This part lets a front wheel run freely on the sweeper's fixed stub axle. Take the axle's shoulder as zero and count outward.

Two sealed 6205 bearings (25 × 52 × 15 mm) sit on the axle at 0 to 15 mm and 45 to 60 mm, with a spacer 32 mm in diameter between their inner rings. A washer and nut hold them from outside. The wheel's disc bears at 48 mm. It has a 68.2 mm centre hole and takes four M12 bolts on a 100 mm circle, which reach 15 mm past its face. Inside the rim there is room for 180 mm.

The tyre is 380 mm in diameter and its middle lies at 50 mm. It carries 1.6 kN, 4.8 kN in a jolt, and up to 1.1 kN sideways at the road. Rain, salt and hosing are normal. 200 a year.

Everything on this hub but its four bolt holes is round about one axis, so I turn it from aluminium 6061-T6 and anodise it against salt.

Each end has a seat for a bearing's outer ring, 51.98 mm in diameter for a tight fit and 15 mm deep. Between them the bore narrows to 44 mm. That leaves shoulders for the rings and clears the 32 mm spacer.

The wheel flange is 128 mm across and 14 mm thick, with its face at 48 mm. Its thickness gives the M12 threads 1.2 diameters of grip. Beyond it a 68 mm spigot centres the wheel, so the bolts only clamp.

The side load of 1.1 kN at the tyre's radius makes 210 N m. Over the 45 mm between bearings that is 4.7 kN, and with the wheel's load about 6.2 kN on the outer one. Its static rating is about 7.8 kN. A jolt in the same moment brings about 9 kN, and remains to be tested.

CAD program (build123d, mm):

```python
"""Front hub."""

import math
from build123d import *

HUB_X, HUB_L, WHEEL_FACE_X, WHEEL_PCD = 350, 60, 398, 100  # wheel face 4 x 100, M12
CUT = Mode.SUBTRACT
ALONG = {"X": Plane.YZ, "Y": Plane.ZX, "Z": Plane.XY}


def rod(d, start, end, at=((0, 0),), axis="Z", mode=Mode.ADD):
    """Round bosses along an axis; at holds the other two coordinates, in the order x, y, z."""
    plane = ALONG[axis]
    spots = [(b, a) if axis == "Y" else (a, b) for a, b in at]
    add([Solid.make_cylinder(d / 2, end - start, Plane(plane.from_local_coords((a, b, start)), plane.x_dir, plane.z_dir)) for a, b in spots], mode=mode)


def holes(d, at=((0, 0),), axis="Z", start=-2500, end=2500):
    rod(d, start, end, at, axis, CUT)


def profile(*corners):
    """A closed sketch through corners (a, b) or (a, b, radius)."""
    with BuildSketch(mode=Mode.PRIVATE) as sketch:
        with BuildLine():
            Polyline(*[c[:2] for c in corners], close=True)
        make_face()
        for a, b, r in (c for c in corners if len(c) > 2):
            fillet(sketch.vertices().sort_by_distance((a, b, 0))[0], r)
    return sketch.sketch


def spun(*corners, mode=Mode.ADD):
    """Corners (r, z) revolved about z."""
    revolve(Plane.XZ * profile(*corners), Axis.Z, mode=mode)


def ring(d, count, first=0, at=(0, 0)):
    return [(at[0] + d / 2 * math.cos(a), at[1] + d / 2 * math.sin(a)) for a in (math.radians(first + 360 * k / count) for k in range(count))]


face, bore = WHEEL_FACE_X - HUB_X, 25.99  # N7 seats for 6205
with BuildPart() as p:
    spun((26.5, 0), (33, 0), (34, 1), (34, face - 14), (63, face - 14), (64, face - 13), (64, face - 1), (63, face), (34, face), (34, HUB_L - 1), (33, HUB_L), (26.5, HUB_L),
         (bore, HUB_L - 0.5), (bore, HUB_L - 15), (22, HUB_L - 15), (22, 15), (bore, 15), (bore, 0.5))
    holes(12, ring(WHEEL_PCD, 4, 45))

result = p.part
```
